- Closes a robot vacuum's dust bin and leads filtered air to the blower. Datum: centre of the bin's round rear wall, at the seam; x rearward, z up (mm).
- Bin outline: front x 52.5, y −68 to 108.5; steps at x 101.5 out to y ±127; rear radius 164.9. Latch pocket behind x 147.7, y ±20.2, rises through the lid to z 11.5.
- Hinge: 2 mm pins at x 48.8, z 0; y ±14 to ±22 free for the lid. Opens 110°.
- Barbs on the bin's side walls at x 92: 6.2 wide, 1.8 proud, underside z −1.45.
- Foam gasket on the rim, 1.5 thick, 0.9 to 5.5 inside the outline.
- Filter frame's top at z 0, filter's at z 1. Both need holding down.
- Blower port at x 101.5: y −116 to −76, z 0 to 9.5.
- Robot's opening ends at z 12.
- Suction 2,500 Pa, about 50 N downward. Owner must see the filter.
- 50,000 a year.

The owner has to see in and will drop it now and then, so the lid is moulded in clear, smoked polycarbonate. Its skin is 2 mm thick and its top is at z 11.5. The 9.5 mm beneath is the air channel to the port, which is open at the seam so that the core can form it.

Suction would bow so wide a lid. Six posts stop 0.1 mm above the filter frame, and four more rest on the filter. They carry the load and hold both down.

The rim bears on the bin's outer edge. A rebate 1.1 mm high squeezes the 1.5 mm gasket by 0.4.

On each side a sprung loop snaps under the bin's barb. It bends out 0.6 mm over legs 11.2 mm long and 1.5 thick: 1.5 × 1.5 × 0.6 / 11.2² = 1.1% strain, which polycarbonate stands repeatedly, but not at a sharp notch. With sharp inside corners at the lid, the legs would crack there in time, so both corners of the slot behind each leg have a radius of 0.4 mm; the slot, 0.97 mm wide at that end, has room for the two. A lip serves the thumb.

Two hinge eyes have tails 14 mm long that stop the lid at 110°, and ribs back the wall behind them.

The model, in CadQuery:

```python
"""Bin lid. Here z is measured from the floor: the seam, z 0 in the brief, is at z 60."""

import math
import cadquery as cq

WALL = 2
DRAFT = 0.6
LEAN = math.tan(math.radians(DRAFT))
COVE = 1
SHUT = 3.5  # degrees of the edges along which the halves of a mould shut on each other
SIDES = (-1, 1)  # left, right
R = 165
BELLY = 12
PORT_Y, PORT_Z = (-116, -76), (60, 69.5)
BIN_R, BIN_HALF, BIN_Z, BIN_SEAM, BIN_CORNER = 164.9, 127, (19.5, 71.5), 60, 8
BIN_FRONT = 52.5
BIN_SHOULDER = 101.5
BIN_Y = (-68, 108.5)
BAY_CORNER = 3.5
HINGE_X = 48.8
KNUCKLE_D = 6
KNUCKLE_Y = (14, 22, 30)
LID_PIN = (2, 16)
LID_STOP = 14
POCKET_X = 147.3
POCKET_HALF = 20.6
FILTER_X, FILTER_Y, FILTER_Z = (72, 122), (-32, 62), 47.5
MESH_T = 0.5
FOAM_T = 3
HEPA_T = 10
LID_GASKET = (0.9, 5.5)
LID_REBATE = 1.1
CATCH_X = 92
CATCH_W = 7
CATCH_HALF = 7.5
CATCH_GAP = 1.2
CATCH_T = 1.5
CATCH_Z = (56, 58.5, 69.7)
CATCH_R = 0.4  # of the inside corners at the roots of its legs, against cracks


def polar(r, angle):
    return r * math.cos(math.radians(angle)), r * math.sin(math.radians(angle))


def block(x0, x1, y0, y1, z0, z1, taper=DRAFT, r=0):
    """A block from z0 to z1. It is true at z0 and narrows from there by its draft."""
    if taper < 0:  # widens: drawn at its wide end
        grow = abs(z1 - z0) * math.tan(math.radians(-taper))
        return block(x0 - grow, x1 + grow, y0 - grow, y1 + grow, z1, z0, -taper)
    plan = cq.Workplane("XY", origin=((x0 + x1) / 2, (y0 + y1) / 2, z0)).rect(x1 - x0 - 2 * r, y1 - y0 - 2 * r)
    if r:
        plan = plan.offset2D(r)
    return plan.extrude(z1 - z0, taper=taper)


def bin_block(wall, notch, half, z0, z1, taper=DRAFT):
    """The bin's plan, set in by a wall, less the pocket, grown by a notch."""
    front, shoulder, left, right = BIN_FRONT + wall, BIN_SHOULDER + wall, BIN_Y[0] + wall, BIN_Y[1] - wall
    return (
        block(front, shoulder + 30, left, right, z0, z1, taper, max(BAY_CORNER - wall, 0))
        .union(block(shoulder, R + 5, -half, half, z0, z1, taper))
        .intersect(cq.Workplane("XY", origin=(0, 0, z0)).circle(BIN_R - wall).extrude(z1 - z0, taper=taper))
        .cut(block(POCKET_X - notch, R + 5, -POCKET_HALF - notch, POCKET_HALF + notch, z0, z1, -taper))
    )


def bin_face(grow=0):
    """The bin seen from behind."""
    top, half = BIN_Z[1] + grow, BIN_HALF + grow
    spread = (top - BELLY) * LEAN
    return (
        cq.Workplane("YZ")
        .polyline([(-half - spread, BELLY), (half + spread, BELLY), (half, top), (-half, top)])
        .close()
        .extrude(R)
        .edges("|X and >Z")
        .fillet(BIN_CORNER + grow)
    )


def bin_room():
    """The hollow of the lid, with a cove around its ceiling."""
    spare = 0.003  # the coves rise this far past the ceiling, which trims them
    return (
        bin_block(WALL, WALL, R, BIN_SEAM, BIN_Z[1] - WALL + spare)
        .faces(">Z")
        .edges()
        .fillet(COVE)
        .intersect(bin_face(-WALL))
    )


def hinge_eye():
    """A hinge eye on the bin's front wall, rooted above the seam, and its stop."""
    r, length = KNUCKLE_D / 2, KNUCKLE_Y[1] - KNUCKLE_Y[0]
    side = cq.Workplane("XZ", origin=(HINGE_X, KNUCKLE_Y[1], BIN_SEAM))
    reach = BIN_FRONT + 1 - HINGE_X
    root = side.polyline([(0, 0), (reach, 0), (reach, r + 0.8), (0, r)]).close().extrude(length)
    stop = side.polyline([(0, -2.9), (0, 2.9), (-LID_STOP, 2.9), (-LID_STOP, 1)]).close().extrude(length)  # stops the open lid
    return side.circle(r).extrude(length).union(root).union(stop)


def lid_catch():
    """Two legs that spring from the lid's top, and a bar with a lead-in and a lip for the thumb. Here y points outward."""
    (foot, bar, root), top, out = CATCH_Z, BIN_Z[1], CATCH_GAP + CATCH_T
    lean = (root - bar) * LEAN
    profile = (
        cq.Workplane("YZ", origin=(-R, 0, 0))
        .polyline([
            (CATCH_GAP, bar), (CATCH_GAP, foot + 1.6), (CATCH_GAP + 0.9, foot), (out + 1, foot),
            (out + 1, foot + 1), (out, bar), (out - 1.2 * lean, top), (-0.5, top),
            (-0.5, BIN_SEAM), (0.02, BIN_SEAM), (lean, root), (CATCH_GAP - lean, root),
        ])
        .close()
        .extrude(2 * R)
        .edges(cq.selectors.BoxSelector((-1, 0, root - 0.01), (1, CATCH_GAP, root + 0.01)))
        .fillet(CATCH_R)
    )
    return (
        block(-CATCH_HALF, CATCH_HALF, -3, out + 2, BIN_SEAM, foot)
        .union(block(-CATCH_HALF, CATCH_HALF, -3, out + 2, BIN_SEAM, top, SHUT))
        .intersect(profile)
        .cut(block(-CATCH_W / 2, CATCH_W / 2, -3, out + 3, bar, top + 1, -SHUT))
    )


def make_bin_lid():
    lid = bin_block(0, -0.1, BIN_HALF, BIN_SEAM, BIN_Z[1]).intersect(bin_face()).cut(bin_room())
    lid = lid.cut(block(BIN_SHOULDER - 1, BIN_SHOULDER + 4, *PORT_Y, BIN_SEAM, PORT_Z[1], SHUT))

    ceiling = cq.Workplane("XY", origin=(0, 0, BIN_Z[1] - 1))
    drop = BIN_SEAM + 0.1 - (BIN_Z[1] - 1)
    # hold the filter frame down
    lid = lid.union(
        ceiling.pushPoints([(x, y) for x in (FILTER_X[0] - 6, FILTER_X[1] + 6) for y in FILTER_Y] + [polar(154, a) for a in (-44, 44)])
        .circle(3.2 / 2)
        .extrude(drop, taper=DRAFT)
    )
    lid = lid.union(
        ceiling.pushPoints([(x, y) for x in (FILTER_X[0] + 1.6, FILTER_X[1] - 1.6) for y in (FILTER_Y[0] + 15, FILTER_Y[1] - 15)])
        .circle(3 / 2)
        .extrude(FILTER_Z + MESH_T + FOAM_T + HEPA_T - (BIN_Z[1] - 1), taper=DRAFT)
    )
    # back the hinge
    lid = lid.union(
        ceiling.pushPoints([(BIN_FRONT + 7.5, s * y) for s in SIDES for y in (KNUCKLE_Y[0] + 1, KNUCKLE_Y[1] - 1)])
        .rect(13, 1.6)
        .extrude(drop, taper=DRAFT)
    )
    eye = hinge_eye()
    lid = lid.union(eye).union(eye.mirror("XZ"))

    outer, inner = LID_GASKET[0] - 0.1, LID_GASKET[1] + 0.1
    gasket = bin_block(outer, outer - 0.1, BIN_HALF - outer, BIN_SEAM, BIN_SEAM + LID_REBATE, 0).cut(
        bin_block(inner, inner - 0.1, BIN_HALF - inner, BIN_SEAM, BIN_SEAM + LID_REBATE, 0)
    )
    lid = lid.cut(gasket)

    catch = lid_catch()
    lid = lid.union(catch.rotate((0, 0, 0), (0, 0, 1), 180).translate((CATCH_X, BIN_Y[0], 0)))
    lid = lid.union(catch.translate((CATCH_X, BIN_Y[1], 0)))

    pin = (
        cq.Workplane("XZ", origin=(HINGE_X, KNUCKLE_Y[2], BIN_SEAM))
        .circle((LID_PIN[0] + 0.15) / 2)
        .extrude(2 * KNUCKLE_Y[2])
    )
    return lid.cut(pin)


result = make_bin_lid()
```
